Background: an eye turns on the stem of a fall-arrest hook, and this nut holds it on. All of the cable's pull goes through it, up to 23 kN.

Positions are along the stem, from the hook's collar at x = 0:
- The stem is 12 mm to a shoulder at x = -5.5, then M10 x 1 to x = -16.7, with the first 1.5 mm relieved. Beyond the thread a 5 mm tip, which takes the cap, stands out to x = -19.1. The nut is tightened on the shoulder with 15 N m.
- A turning sleeve, bore 12.2 mm with a 0.3 mm chamfer and outside 16.3 mm, ends at x = -14. It needs a running surface under it and a thrust face behind it, with about 0.1 mm of play.
- A barrel with a 16.5 mm bore surrounds both and may slide back over the nut.
- A cap 10.8 mm across seats on the nut at x = -16.7.
- The only way in is sideways through the eye's loop, so the nut must be held from its end by a flat tool.

We need 50,000 a year, protected against rain.

A flanged nut with a long shank does both jobs. The shank is 12 mm across and carries the stem's running surface on from the shoulder to the flange at x = -14.1. It leaves only 1 mm of wall over the thread, so I use hardened 42CrMo4, and a pull test should confirm it. The length gives about 9 mm of engaged thread.

The flange is 16.2 mm across, which clears the barrel's bore, and 2.6 mm thick. It bears on the sleeve with about 67 mm², or 340 MPa at 23 kN. A 0.4 mm radius under it eases the corner where flange meets shank, and the sleeve's chamfer makes room for it.

A slot 2 mm wide and 1 mm deep runs right across the end face for a flat key. The stem fills the bore up to that face and its tip stands out 2.4 mm, so the key needs a fork that passes the 5 mm tip, and two teeth that enter the slot on either side of the 10 mm thread. The nut is cold headed, pierced, slotted and tapped, then hardened and coated with black zinc flake.

The model, in CadQuery:

```python
"""Stem nut."""

import cadquery as cq

BARREL_END = -16.7
STEM_D = 12
STEM_SHOULDER = -5.5
THREAD = 10
NUT_D, NUT_SEAT, NUT_EDGE, NUT_ROOT_R = 16.2, -14.1, 0.2, 0.4  # its flange covers the sleeve's end, and its shank lengthens the stem's journal
NUT_END, NUT_SLOT, NUT_SLOT_DEPTH = BARREL_END, 2, 1  # a flat key, laid through the eye, holds it while the hook is screwed in with 15 N m


nut = (
    cq.Workplane("YZ", origin=(NUT_END, 0, 0))
    .circle(NUT_D / 2)
    .extrude(NUT_SEAT - NUT_END)
    .faces(">X")
    .workplane()
    .circle(STEM_D / 2)
    .extrude(STEM_SHOULDER - NUT_SEAT)
)
nut = nut.edges("%CIRCLE").edges(cq.selectors.RadiusNthSelector(0)).edges("<X").fillet(NUT_ROOT_R)
nut = nut.edges("%CIRCLE").edges(cq.selectors.RadiusNthSelector(-1)).fillet(NUT_EDGE)
nut = nut.faces(">X").workplane().hole(THREAD)

slot = cq.Workplane("YZ", origin=(NUT_END, 0, 0)).rect(2 * NUT_D, NUT_SLOT).extrude(NUT_SLOT_DEPTH)

result = nut.cut(slot)
```
